- The moving block of a ball screw slide: it carries the table, holds the nut and is the inner half of the ball guide. Datum: centre plane x = 0, mid-length y = 0, base underside z = 0.
- Ball rows: 3 mm balls at x = ±15.5, z = 14, against raceways whose faces start at x = ±15.9. They return at x = ±8.5.
- Return caps on both ends: M2 screws and 3.9 mm spigots, 1 long, at x = ±12, z = 9.8 and 18.2.
- Nut: 24 x 40 mm on the axis z = 28, with a keyway on top at y = -8 and a grease groove round it at y = 0, 3 wide and 1 deep, clamped by a ring M25 x 1, 8 long. Screw: 12 mm.
- Body: floor at z = 6.5, lips that overhang from z = 21.2 and reach in to x = ±14.5, slot 23 wide from z = 43.8 to 46.
- Table: M4 at (±7.5, ±13), 3 mm dowels at (0, ±18), grease at (±8.5, 0). Strip ramps: M2 at (±6.5, ±27).
- Loads: in an end-stop impact about 1 kN from the nut, and 2.4 kN on the far end face or on the nut's ring, 400 N on a ball.
- 1,200 a year.

The balls need a hard skin, while the threads and thin walls want a tough core, so I choose 16MnCr5. It is milled soft, case-hardened where the balls run, then ground in the grooves, the nut's seat and the table's seat.

The block is 64 mm long. Its foot is 30.2 wide, then it steps to 28 to pass the lips and to a 22 mm neck for the slot, ending at z = 46.5, just above the body. The nut goes in from one end against a shoulder; the ring closes it in, and a set screw from above enters its keyway. The bore leaves 2 mm of wall at each side, and 1.5 mm at the ring's thread. The nut passes through this thread, so its crests must measure 24.1 mm after hardening, which 6H allows; at their least, 23.92 mm, they would stop the nut.

Each groove is a Gothic arch of 1.6 mm radius. Over the last 5 mm it eases off by 0.02 mm, and by 0.2 at the very end, so balls take load gradually. The return bores are 3.4 mm. Grease holes stop so that only the drill's point breaks into them, and no ball can drop in. On their way they cross the nut's seat, where the nut's groove takes its share and leads the rest past the nut.

The model, in CadQuery:

```python
"""Slider."""

from math import radians, sqrt, tan
import cadquery as cq

AXIS_Z = 28
BALL_D = 3
BALL_X = 15.5
BALL_Z = 14
RETURN_X = 8.5
BALL_PLAY = 0.01  # on each flank; taken up by balls picked to size, in steps of 0.002, for a light preload; they are drawn nominal
ARCH_R = 1.6  # Gothic arch, 0.53 x the ball, touched at 45 degrees: a ball bears 600 N, the carriage 150 N m in pitch and 240 N m in roll
OIL_GROOVE_D, OIL_GROOVE = 1.5, 1.8  # the root of the slider's groove
CROWN_L, CROWN, ENTRY_L, ENTRY = 5, 0.02, 0.5, 0.2  # the slider's grooves ease off toward both ends, so that a ball takes up its load gradually
RACE_GAP = 0.4
SLIDER_L, SLIDER_W, SLIDER_FOOT, SLIDER_STEP, NECK_Z, NECK_W, SLIDER_TOP = 64, 28, 7, 20, 43, 22, 46.5
SLIDER_ROOT = 0.5
RETURN_D = 3.4
GREASE_D = 3.3
TURN_X = (BALL_X + RETURN_X) / 2
CAP_SCREW_Z = 4.2
SPIGOT_D = 3.9
SPIGOT_SEAT = 1.2
NUT_D, NUT_L, RING_M, RING_L, SCREW_WAY = 24, 40, 25, 8, 14
NUT_KEY_Y = -8
TABLE_SCREWS = [(sx * 7.5, sy * 13) for sx in (-1, 1) for sy in (-1, 1)]
TABLE_DOWELS = [(0, -18), (0, 18)]
DEFLECTOR_SCREW_X, DEFLECTOR_SCREW_Y = 6.5, 27
ARCH_SHIFT = (ARCH_R - BALL_D / 2 - BALL_PLAY) / sqrt(2)  # each flank's centre lies so far beyond the ball's, both ways
DEFLECTOR_SCREWS = [(sx * DEFLECTOR_SCREW_X, sy * DEFLECTOR_SCREW_Y) for sy in (-1, 1) for sx in (-1, 1)]
PITCH = {2: 0.4, 2.5: 0.45, 3: 0.5, 4: 0.7, 5: 0.8}
TAP_DRILL = {2: 1.6, 2.5: 2.05, 3: 2.5, 4: 3.3, 5: 4.2}


def both_sides(half):
    """A whole outline from its right half."""
    return [*half, *[(-x, z) for x, z in reversed(half) if x]]


def drilled_for(m, depth):
    """How deep the tap drill goes under a blind thread."""
    return depth + 2 * PITCH[m]


def tapped(body, spots, m, depth):
    """Blind threads into the body's current workplane."""
    return (
        body.pushPoints(spots).hole(m, depth)
        .pushPoints(spots).hole(TAP_DRILL[m], drilled_for(m, depth))
    )


def ball_groove(run):
    """A Gothic arch along y about the ball row; it deepens toward +x. run: (y, how far the flanks are eased there)."""
    profile = [(0, run[0][0]), *[(ARCH_R + ease, y) for y, ease in run], (0, run[-1][0])]
    lower, upper = [
        cq.Workplane("XY", origin=(-ARCH_SHIFT, 0, flank * ARCH_SHIFT))
        .polyline(profile).close()
        .revolve(360, (0, 0, 0), (0, 1, 0))
        for flank in (-1, 1)
    ]
    return lower.intersect(upper)


SLIDER_OUTLINE = both_sides([
    (BALL_X - RACE_GAP, SLIDER_FOOT), (BALL_X - RACE_GAP, SLIDER_STEP), (SLIDER_W / 2, SLIDER_STEP),
    (SLIDER_W / 2, NECK_Z), (NECK_W / 2, NECK_Z), (NECK_W / 2, SLIDER_TOP)])
SLIDER_ROOTS = [(SLIDER_W / 2, SLIDER_STEP), (NECK_W / 2, NECK_Z)]
CAP_SCREWS = [(side * TURN_X, BALL_Z + k * CAP_SCREW_Z) for side in (-1, 1) for k in (-1, 1)]
CAP_TAP, TABLE_TAP, TABLE_DRILL, TABLE_DOWEL_IN, RING_TAP = 4.5, 9.5, 11, 3.5, RING_L + 1.5
GREASE_DEPTH = SLIDER_TOP - BALL_Z - RETURN_D / 2 - 0.4  # only the drill's point breaks into the return bore
SPIGOT_LEAD_IN = 0.2
GROOVE_END = [(SLIDER_L / 2 - CROWN_L, 0), (SLIDER_L / 2 - ENTRY_L, CROWN), (SLIDER_L / 2, ENTRY)]

# the body, with its bores along y drilled from the near end
slider = (
    cq.Workplane("XZ", origin=(0, -SLIDER_L / 2, 0))
    .polyline(SLIDER_OUTLINE).close()
    .extrude(-SLIDER_L)
    .edges("|Y")
    .filter(lambda e: any(
        abs(abs(e.Center().x) - x) < 0.01 and abs(e.Center().z - z) < 0.01 for x, z in SLIDER_ROOTS))
    .fillet(SLIDER_ROOT)
    .pushPoints([(side * (BALL_X - OIL_GROOVE + OIL_GROOVE_D / 2), BALL_Z) for side in (-1, 1)])
    .hole(OIL_GROOVE_D)
    .pushPoints([(side * RETURN_X, BALL_Z) for side in (-1, 1)])
    .hole(RETURN_D)
    .pushPoints([(0, AXIS_Z)]).hole(SCREW_WAY)
    .pushPoints([(0, AXIS_Z)]).hole(NUT_D, RING_L + NUT_L)
    .pushPoints([(0, AXIS_Z)]).hole(RING_M, RING_TAP)
)

# ball grooves
groove = ball_groove([*[(-y, ease) for y, ease in GROOVE_END[::-1]], *GROOVE_END])
for side in (-1, 1):
    slider = slider.cut(
        groove.rotate((0, 0, 0), (0, 0, 1), 90 + 90 * side).translate((side * BALL_X, 0, BALL_Z)))

# spigot seats and cap screws in both ends
for end in (-1, 1):
    end_face = cq.Workplane(cq.Plane(
        origin=(0, end * SLIDER_L / 2, 0), xDir=(-end, 0, 0), normal=(0, end, 0)))
    slider = (
        slider.copyWorkplane(end_face)
        .pushPoints(CAP_SCREWS)
        .cskHole(SPIGOT_D, SPIGOT_D + 2 * SPIGOT_LEAD_IN, 90, SPIGOT_SEAT)
    )
    slider = tapped(slider, CAP_SCREWS, 2, CAP_TAP)

# holes in the top
slider = (
    slider.copyWorkplane(cq.Workplane("XY", origin=(0, 0, SLIDER_TOP)))
    .pushPoints([*TABLE_SCREWS, (0, NUT_KEY_Y)]).hole(4, TABLE_TAP)
    .pushPoints(TABLE_SCREWS).hole(TAP_DRILL[4], TABLE_DRILL)
    .pushPoints(TABLE_DOWELS).hole(3, TABLE_DOWEL_IN + 0.5)
)
slider = tapped(slider, DEFLECTOR_SCREWS, 2, CAP_TAP)

# grease holes, with the drill's point
for side in (-1, 1):
    slider = slider.cut(
        cq.Workplane("XZ", origin=(side * RETURN_X, 0, SLIDER_TOP))
        .polyline([
            (0, 0), (GREASE_D / 2, 0), (GREASE_D / 2, -GREASE_DEPTH),
            (0, -GREASE_DEPTH - GREASE_D / 2 / tan(radians(59)))])
        .close()
        .revolve(360, (0, 0, 0), (0, 1, 0))
    )

result = slider
```
